Each plate pocket in our pipetting robot's deck needs a rocking arm underneath, which carries a pointed pin that presses the plate into the opposite corner.

Datum is the pivot, x towards the deck's front, y along the deck.
- Pivot: a 3.98 mm shoulder, 5 mm long between the channel's roof and the screw's head.
- Pin: at x -8.3, y 64.3, standing upwards on a plain 3.00 mm shank 4.5 mm long.
- Spring: 4 mm outside, along x at y -64. It pushes forwards and must bear at x -6. It gives 1.8 N at rest and 3.4 N at full swing.
- Swing: 3.5°, stopped elsewhere.

The channel runs from x -15 to 7. Between y -76 and -52 a window opens it to the deck's front edge at x 11, where a finger must be able to press the arm back. Arms repeat every 144 mm. Spills and 70 % ethanol reach them. We need 750 a year, without press tools.

The arm is a flat lever, so it is laser-cut from 4.76 mm 6061 plate and anodised against spills and ethanol. That thickness leaves 0.24 mm of float on the 5 mm shoulder.

Both holes are reamed, because a laser-cut edge is too rough for a fit. The pivot hole is 4.03 mm, 0.05 mm over the shoulder. The pin's hole is 2.98 mm, so the 3.00 mm shank presses in and needs no screw.

The arm is 10 mm wide at the pivot. At full swing 3.4 N x 64 mm = 218 N mm, which gives about 3 MPa beside the hole, so strength doesn't govern. Beyond the pivot it slants back to bring the nose under the pin.

The tail widens to 18 mm. Its front face ends 1 mm inside the deck's edge, within a finger's reach but not sticking out. A notch in its back, 4.8 mm wide and 2 mm deep, keeps the 4 mm spring from slipping sideways and puts its seat at x -6.

CAD program (FreeCAD, mm):

```python
"""Pusher."""

import FreeCAD as App
import Part
from FreeCAD import Vector

PUSHER_PIN = (-8.3, 64.3)
PUSHER_TAIL = -64
PUSHER_T = 4.76


def outline(corners, height):
    """A polygon of (u, v) or (u, v, corner radius), extruded to height."""
    points = [Vector(c[0], c[1], 0) for c in corners]
    solid = Part.Face(Part.makePolygon(points + points[:1])).extrude(Vector(0, 0, height))
    for u, v, radius in (c for c in corners if c[2:]):
        middle = Vector(u, v, height / 2)
        edges = [e for e in solid.Edges if e.CenterOfMass.distanceToPoint(middle) < 0.001]
        solid = solid.makeFillet(radius, edges)
    return solid


(x, y), tail = PUSHER_PIN, PUSHER_TAIL
pusher = outline([(5, tail + 8, 2), (5, 12), (x + 5, y + 4.5, 3), (x - 5, y + 4.5, 3), (x - 5, y - 5), (-5, 10), (-5, tail + 16), (-8, tail + 7),
                  (-8, tail - 5, 1), (10, tail - 5, 2), (10, tail + 8, 2)], PUSHER_T)
pusher = pusher.cut(Part.makeBox(3, 4.8, PUSHER_T + 2, Vector(-9, tail - 2.4, -1)))
pusher = pusher.cut(Part.makeCylinder(4.03 / 2, PUSHER_T + 2, Vector(0, 0, -1)))
pusher = pusher.cut(Part.makeCylinder(2.98 / 2, PUSHER_T + 2, Vector(x, y, -1)))

result = pusher
Part.show(result)
```
